We need 60,000 of these a year, 40 for each chiller's condenser. Each one carries refrigerant through the fin pack and back.

Take the middle of the pack as datum, with y along the tubes. The pack's end plates have their outer faces at y ±190.5. Fins and plates have holes of 9.8, and the two holes that a piece uses are 25.4 apart. It goes in from the −y side, where the cabinet leaves room to y −232. At the +y side each end receives a connecting bend or pipe of 9.52 tube, 6 deep, which bottoms at y 193 and is brazed in.

The fins must grip the tube tightly, or the heat doesn't cross. The gas comes in at 80 °C, and the circuit is rated at 38 bar.

Copper conducts, bends and brazes well, so I take 9.52 × 0.75 tube and bend it into a U with 25.4 between the legs. One bend replaces two brazed joints at the −y side.

The tube must slide through the whole pack and then grip it. It enters with 0.28 of play. Afterwards a bullet is driven through each leg and widens it to 9.85, which is 0.05 over the hole.

The legs are 392 long from the bend and end at y 199. There a punch bells the last 6 to a bore of 9.6, so the 9.52 connecting bend fits with a brazing gap of 0.08 on diameter. The flare starts just outside the end plate.

The legs are thinnest in the bell, with a wall of 0.65. At 38 bar it carries 3.8 × 9.6 / 1.3 = 28 MPa, acceptable for soft copper.

The part in CadQuery (millimetres):

```python
"""Hairpin. As it sits in the coil: a bullet has widened both legs into fins and end plates, and a punch has belled their mouths.

The origin is midway between the legs, where the bend begins: y -193 in the pack. z runs along the legs, toward the pack's +y.
"""

import cadquery as cq

TUBE_D = 9.52
TUBE_WALL = 0.75
TUBE_PITCH = 25.4
COIL_HALF = 189
TUBE_END = 199
HAIRPIN_OUT = 4
EXPANDED, BELL, BELL_DEPTH = (9.85, 8.41), (10.9, 9.6), 6  # outside and bore of a hairpin's leg once it is laced, and of its mouth

HAIRPIN = (TUBE_D, TUBE_WALL, COIL_HALF + HAIRPIN_OUT + TUBE_END)


def u_tube(d, wall, legs):
    r = TUBE_PITCH / 2
    path = (
        cq.Workplane("XZ")
        .moveTo(-r, legs)
        .lineTo(-r, 0)
        .threePointArc((0, -r), (r, 0))
        .lineTo(r, legs)
    )
    return (
        cq.Workplane("XY", origin=(-r, 0, legs))
        .circle(d / 2)
        .circle(d / 2 - wall)
        .sweep(path)
    )


d, wall, legs = HAIRPIN
stations = [((d, d - 2 * wall), 1), (EXPANDED, 2), (EXPANDED, legs - BELL_DEPTH - 2), (BELL, legs - BELL_DEPTH), (BELL, legs)]
leg = (
    cq.Workplane("XZ")
    .polyline([(outside / 2, z) for (outside, _), z in stations] + [(bore / 2, z) for (_, bore), z in stations[::-1]])
    .close()
    .revolve(360, (0, 0), (0, 1))
)
hairpin = (
    u_tube(d, wall, stations[0][1])
    .union(leg.translate((-TUBE_PITCH / 2, 0, 0)))
    .union(leg.translate((TUBE_PITCH / 2, 0, 0)))
)

result = hairpin
```
